40,000 of these a year carry the push from a sliding block to the cranks of a child's water-driven claw, two in each. From the pivot on the slider, x rearward and y outward, the crank's pivot lies at (-25.5, 46) mm with the jaws shut, and both pins have legs of 2.5 x 1.1 mm. The link is squeezed with about 52 N at worst, and one obstacle lies in its way: the head of the crank's base pin rises 0.4 mm above the link's underside, is about 5.9 mm across at that height, and at the end of closing has its centre 6.8 mm from the straight line between the link's pivots, on the forward side.

A straight link 7.6 mm wide would need 3.8 + 2.95 = 6.75 mm between its centreline and the pin, and there is 6.8 mm. That leaves only 0.05 mm for the play of the pivots, so the link bows to the rear, away from the head.

The bow costs strength. Its centreline stands 10.4 mm off the line of force where the link is 7.6 mm wide, so 52 N gives 52 x 10.4 / 28.9 = 19 MPa of bending plus 2 MPa of compression. Plywood carries this if the face grain runs from eye to eye. It is laser-cut from 3 mm sheet, which makes the curve as cheaply as a straight edge.

Each edge is two arcs that run smoothly into each other, with no corner at the most loaded place. The crank end is a 10.2 mm eye. The link narrows to 6.8 mm at the slider, where the eye is 8.6 mm. Both holes are 2.8 mm.

The part in CadQuery (millimetres):

```python
"""Curved link. Bowed link from pivot F round the head of the crank's base pin to pivot A."""

import cadquery as cq

PLY = 3
A = cq.Vector(7.5, 53.5)  # curved link on crank
F = cq.Vector(33, 7.5)  # curved link on slider
PIVOT_HOLE = 2.8  # just passes the corners of a split pin's legs
EYE, SMALL_EYE = 10.2, 8.6
BOW_OUTER = [(-25.5, 51.1), (-15, 48), (-4, 37)]  # from pivot F; each edge runs on in a second arc
BOW_INNER = [(-25.5, 41.3), (-16, 37.5), (-8.5, 29)]
BOW_FOOT_W = 6.8

edges = []
for edge, foot in ((BOW_OUTER, BOW_FOOT_W / 2), (BOW_INNER, -BOW_FOOT_W / 2)):
    start, mid, end = [cq.Vector(*p) for p in edge]
    arc = cq.Edge.makeThreePointArc(start, mid, end)
    edges += [arc, cq.Edge.makeTangentArc(end, arc.tangentAt(1), cq.Vector(foot, 0))]
edges.append(cq.Edge.makeLine(cq.Vector(*BOW_OUTER[0]), cq.Vector(*BOW_INNER[0])))
edges.append(cq.Edge.makeLine(cq.Vector(BOW_FOOT_W / 2, 0), cq.Vector(-BOW_FOOT_W / 2, 0)))
bow = cq.Wire.assembleEdges(edges)

link = (
    cq.Workplane("XY")
    .add(bow)
    .toPending()
    .extrude(PLY)
    .union(cq.Workplane("XY").circle(SMALL_EYE / 2).extrude(PLY))
    .union(cq.Workplane("XY").pushPoints([A - F]).circle(EYE / 2).extrude(PLY))
    .cut(cq.Workplane("XY").pushPoints([(0, 0), A - F]).circle(PIVOT_HOLE / 2).extrude(PLY))
)

result = link
```
